A quadcopter's arm folds down 90 degrees at a joint. Needed is the fixed half, on the end of the inner tube. The datum is the centre of the joint's upright face; x points outward, z up.

- Tube: 35 mm across, ending at x = -16, with a level 3 mm cross pin at x = -20.5.
- Moving half: a flat face at x = 0, and a tongue 6 mm wide and 6 mm in radius about a level pin at x = -7, z = -11.5. A 1 mm washer lies on each side.
- Pin: 4.96 mm shank, 10.46 mm head over four 10 mm disc springs, M4 end from 7 to 14 mm beyond the tongue's middle.
- Collar: M42 x 1.5 inside, with a 38.15 mm lip that pulls at x = -15. It slides back 27 mm over this part.
- A cable plug of 18 x 8 mm passes through.
- The part stops the fold at 90 degrees.
- Load: 85 N upward, 300 mm out; 800 a year.

The joint must carry 25.5 N m when locked, and swing by hand once the collar is back. It doesn't swing freely: the disc springs press the washers on the tongue, and their 2.6 N m of friction holds up the arm, whose weight pulls with 2.2 N m. The part is turned from 6061, then milled. Anodising protects it where the collar slides.

The 38 mm sleeve takes the tube 27 mm deep, bonded and pinned. The head in front is 40.2 mm across: it gives the collar's lip a shoulder, yet slips through the M42 thread, whose crests stand about 40.4 mm apart.

The front 16 mm stays solid except for a 24 x 15 mm cable way, set 6.5 mm above the axis, and a fork 8.1 mm wide for tongue and washers. One ear is bored 10.5 mm for the pin's head and springs. The other has a 5 mm bore, then M4.

The moving face lies 7 mm in front of the pin, so after 90 degrees it lies 7 mm below it. A flat is milled there, at z = -18.5, as the stop, and the corner before it is rounded so that the face can swing past.

CAD program (build123d, mm):

```python
"""Hinge socket."""

from build123d import *

UP = (Align.CENTER, Align.CENTER, Align.MIN)
DOWN = (Align.CENTER, Align.CENTER, Align.MAX)
LEAD = 0.5  # lead-in of bores and spigots
GLUE = 0.1  # play of a bonded seat, on the diameter
PIN_PLAY = 0.03
TUBE_D = 35
SOCKET_D = TUBE_D + GLUE
ROOT_END = 185
ROOT_DEPTH = 40
CROSS_PIN_D = 3
CROSS_PIN_IN = (20, 4.5)
JOINT_R = 300
SOCKET_L, SOCKET_SLEEVE_D, SOCKET_WEB = 43, 38, 16
SHOULDER_X, SOCKET_HEAD_D = -15, 40.2  # the collar's lip pulls on this shoulder
PIN_X = -7
PIN_Z = -11.5
PIN_D = 5
PIN_HEAD_D = 10.5
PIN_BORE_Y = -9
TONGUE_W, TONGUE_R, WASHER_T, FORK_PLAY = 6, 6, 1, 0.1
FORK_Y, FORK_X, STOP_Z = TONGUE_W / 2 + WASHER_T, PIN_X - TONGUE_R - 0.3, PIN_Z + PIN_X
WAY, WAY_Z = (24, 15), 6.5  # cable way, which the arm's plug passes


def half_section(points, axis="Z"):
    """A turned outline of (along, diameter) points, ready to revolve about that axis."""
    with BuildSketch(Plane.XZ) as sketch:
        Polygon(*[(d / 2, a) if axis == "Z" else (a, d / 2) for a, d in points], align=None)
    return sketch.sketch


def facing(origin, way):
    """A place whose z points that way."""
    return Plane(origin, z_dir=way).location


INNER_TUBE = (ROOT_END - ROOT_DEPTH, JOINT_R - SOCKET_WEB)
CROSS_PINS = (INNER_TUBE[0] + CROSS_PIN_IN[0], INNER_TUBE[1] - CROSS_PIN_IN[1])


def hinge_socket_turned():
    """The fixed half as it leaves the lathe: outside, then bore."""
    return ([(-SOCKET_L, SOCKET_SLEEVE_D - 1.2), (0.6 - SOCKET_L, SOCKET_SLEEVE_D), (SHOULDER_X, SOCKET_SLEEVE_D), (SHOULDER_X, SOCKET_HEAD_D), (-LEAD, SOCKET_HEAD_D), (0, SOCKET_HEAD_D - 2 * LEAD)],
            [(-SOCKET_WEB, 0), (-SOCKET_WEB, SOCKET_D), (LEAD - SOCKET_L, SOCKET_D), (-SOCKET_L, SOCKET_D + 2 * LEAD)])


def socket_heel():
    """What is cut from the socket's underside, as x and z: the knuckle's face swings round the heel and stops on the flat."""
    with BuildSketch() as heel:
        Polygon((0, 0), (0, STOP_Z), (SHOULDER_X - 5, STOP_Z), (SHOULDER_X - 5, STOP_Z - 10), (10, STOP_Z - 10), (10, 0), align=None)
        fillet(heel.vertices().sort_by_distance((0, STOP_Z))[0], 0.5 - PIN_X)
        fillet(heel.vertices().sort_by_distance((SHOULDER_X - 5, STOP_Z))[0], 4.2)
    return heel.sketch


outside, bore = hinge_socket_turned()
with BuildPart() as socket:
    revolve(half_section([*outside, (0, 0), *bore], "X"), Axis.X)
    with BuildSketch(Plane.YZ):
        with Locations((0, WAY_Z)):
            SlotOverall(*WAY)
    extrude(amount=-SOCKET_WEB, mode=Mode.SUBTRACT)
    chamfer(socket.faces().sort_by(Axis.X)[-1].inner_wires()[0].edges(), 2 * LEAD)
    with Locations((0, -FORK_Y, WAY_Z)):
        Box(-FORK_X, 2 * FORK_Y + FORK_PLAY, SOCKET_HEAD_D, align=(Align.MAX, Align.MIN, Align.MAX), mode=Mode.SUBTRACT)
    extrude(Plane.XZ * socket_heel(), SOCKET_HEAD_D / 2, both=True, mode=Mode.SUBTRACT)
    with Locations(facing((PIN_X, 0, PIN_Z), (0, 1, 0))):
        Cylinder(PIN_HEAD_D / 2, SOCKET_HEAD_D / 2, align=UP, mode=Mode.SUBTRACT)
        Cylinder(PIN_D / 2, -PIN_BORE_Y, align=DOWN, mode=Mode.SUBTRACT)
        Cylinder(2, SOCKET_HEAD_D / 2, align=DOWN, mode=Mode.SUBTRACT)
    with Locations(facing((CROSS_PINS[1] - JOINT_R, 0, 0), (0, 1, 0))):
        Cylinder((CROSS_PIN_D + PIN_PLAY) / 2, SOCKET_HEAD_D, mode=Mode.SUBTRACT)

result = socket.part
```
